- Front end of a sealed underwater forearm. It holds the screw drive that pulls and pushes a claw's rod.
- Datum: its front face, which the claw's head sits on and must not turn against.
- Forearm tube: ends 6 mm behind the datum; 26 mm bore, opened to 27 mm for its first 8 mm. Two M3 screws come through it, 4 mm from its end.
- Collar: slides along the tube from behind and over this part's front end, with a recess 38.3 mm across and 6 mm deep. Two bolts tie it to the claw's head.
- Rod: 6 mm, sliding 14 mm. Its nut, 13.8 mm across and 33 mm long, with 2 mm of rubber in front, moves between 15 and 62 mm behind the datum and must not turn.
- Screw bearing: 8 × 22 × 7 mm, front face 66 mm behind the datum.
- Motor plate: 22.94 mm across, 11 mm thick, backs the bearing. Two M2.5 screws with 4.5 mm heads enter its rim.
- Loads: 300 N along the rod, gripping pulls forward; 0.25 N m; 0.5 MPa of water outside.
- 10 a year.

Rod, nut, bearing and seals must share one axis, so I turn all their seats in a single piece of 6061.

The body is 25.85 mm across and slides into the forearm, with an O-ring groove behind the cross screws. A 38 mm flange stops it against the tube's end. From behind, the bore steps down: 23 mm for the motor plate, 22 mm for the bearing, 14 mm for the nut. Gripping pulls the bearing onto the step between the last two, so the 300 N goes straight into solid metal.

In front of the nut's chamber, 8 mm of 6.1 mm bore guides the rod, and a 12 mm pocket takes its seal. The M3 threads for the tube's screws lie in this thick part and stay blind, so they can't leak.

A dowel hole through the chamber's wall holds the key that stops the nut turning, at 0.25/0.0069 = 36 N. Another in the front face locates the claw's head. The thinnest wall, 1.4 mm, surrounds the motor plate, inside the dry tube.

The model, in CadQuery:

```python
"""Drive housing. z runs forward; the datum, its front face, lies at z = 177."""

import math
import cadquery as cq

EDGE = 0.5  # chamfer
BREAK = 0.3  # small chamfer
SIDES = (1, -1)


def polar(r, degrees):
    return r * math.cos(math.radians(degrees)), r * math.sin(math.radians(degrees))


FOREARM_BORE = 26
FOREARM_LEAD = (0.5, 1.5)  # lead-in for the O-rings
FOREARM_Z = (14, 171)
SMALL_GROOVE = (2.7, 22.8)  # width and root diameter
COLLAR_Z = (163, 177)
DRIVE_FLANGE_D = 38
DRIVE_DOWEL_R = 15.5
DRIVE_RING_Z = 157
DRIVE_SCREW_Z = 167  # two button screws, under the collar, clamp the forearm to the drive
DRIVE_SCREW_TAP = 6.5
DRIVE_LAND = (FOREARM_BORE + 2 * FOREARM_LEAD[0] - 0.15, 7.5)  # fills the forearm's mouth under them
DOWEL = (3, 6)
DOWEL_SEAT = DOWEL[0] - 0.03
GEARMOTOR_Z = 93
MOTOR_PLATE = (23, 11, 12)  # diameter, thickness, bore; its face backs the bearing's outer ring
LOCK_SCREW = (2.5, 4, 4.7)  # thread, length, and the hole in plate and housing that its head keys together
LOCK_SEAT_R = 10.2
LOCK_ANGLES = (45, 225)
MOTOR_LOCK_Z = GEARMOTOR_Z + 5
BEARING = (8, 22, 7)  # 608: a quarter of its static rating of 1,370 N is more than the 300 N on the rod
BEARING_SEAT = BEARING[1]  # H7
BEARING_Z = GEARMOTOR_Z + MOTOR_PLATE[1]
CHAMBER = (14, 164)  # the nut's guide bore and its end
KEY_Z = 146
ROD_D = 6
ROD_GUIDE = ROD_D + 0.1
ROD_SEAL = (12, 4, 5)  # diameter, height, length of its groove
SEAL_LEAD = (0.3, 0.8)


def section(*corners):
    """Half the section of a round piece, from corners (r, z)."""
    return cq.Workplane("XZ").polyline(corners).close()


ARM_SPIGOT = FOREARM_BORE - 0.15
DRIVE_DOWEL_DEPTH = 3
LOCK_SEATS = [
    cq.Plane(origin=(*polar(LOCK_SEAT_R, a), MOTOR_LOCK_Z), xDir=(0, 0, 1), normal=(*polar(1, a), 0))
    for a in LOCK_ANGLES
]

z0, z1, shoulder = GEARMOTOR_Z, COLLAR_Z[1], BEARING_Z + BEARING[2]
rim, spigot, root, groove = DRIVE_FLANGE_D / 2, ARM_SPIGOT / 2, SMALL_GROOVE[1] / 2, DRIVE_RING_Z + SMALL_GROOVE[0]
mouth, seat, chamber, guide, seal = MOTOR_PLATE[0] / 2, BEARING_SEAT / 2, CHAMBER[0] / 2, ROD_GUIDE / 2, ROD_SEAL[0] / 2
land, step = DRIVE_LAND[0] / 2, FOREARM_Z[1] - DRIVE_LAND[1]

housing = section(
    (mouth + BREAK, z0), (spigot - BREAK, z0), (spigot, z0 + BREAK), (spigot, DRIVE_RING_Z),
    (root, DRIVE_RING_Z), (root, groove), (spigot, groove),
    (spigot, step), (land, step + EDGE), (land, FOREARM_Z[1]),
    (rim, FOREARM_Z[1]), (rim, z1 - EDGE), (rim - EDGE, z1),
    (seal + SEAL_LEAD[0], z1), (seal, z1 - SEAL_LEAD[1]), (seal, z1 - ROD_SEAL[2]),
    (guide, z1 - ROD_SEAL[2]), (guide, CHAMBER[1]),
    (chamber, CHAMBER[1]), (chamber, shoulder), (seat, shoulder),
    (seat, BEARING_Z + BREAK), (seat + BREAK, BEARING_Z), (mouth, BEARING_Z), (mouth, z0 + BREAK),
).revolve(360, (0, 0, 0), (0, 1, 0))

for plane in LOCK_SEATS:
    housing = housing.cut(cq.Workplane(plane).circle(LOCK_SCREW[2] / 2).extrude(spigot))
for s in SIDES:
    housing = housing.cut(
        cq.Workplane("YZ", origin=(s * land, 0, DRIVE_SCREW_Z)).circle(3 / 2).extrude(-s * DRIVE_SCREW_TAP)
    )
housing = housing.cut(cq.Workplane("XZ", origin=(0, spigot, KEY_Z)).circle(DOWEL_SEAT / 2).extrude(spigot))
housing = housing.cut(
    cq.Workplane("XY", origin=(DRIVE_DOWEL_R, 0, z1)).circle(DOWEL_SEAT / 2).extrude(-DRIVE_DOWEL_DEPTH)
)

result = housing
```
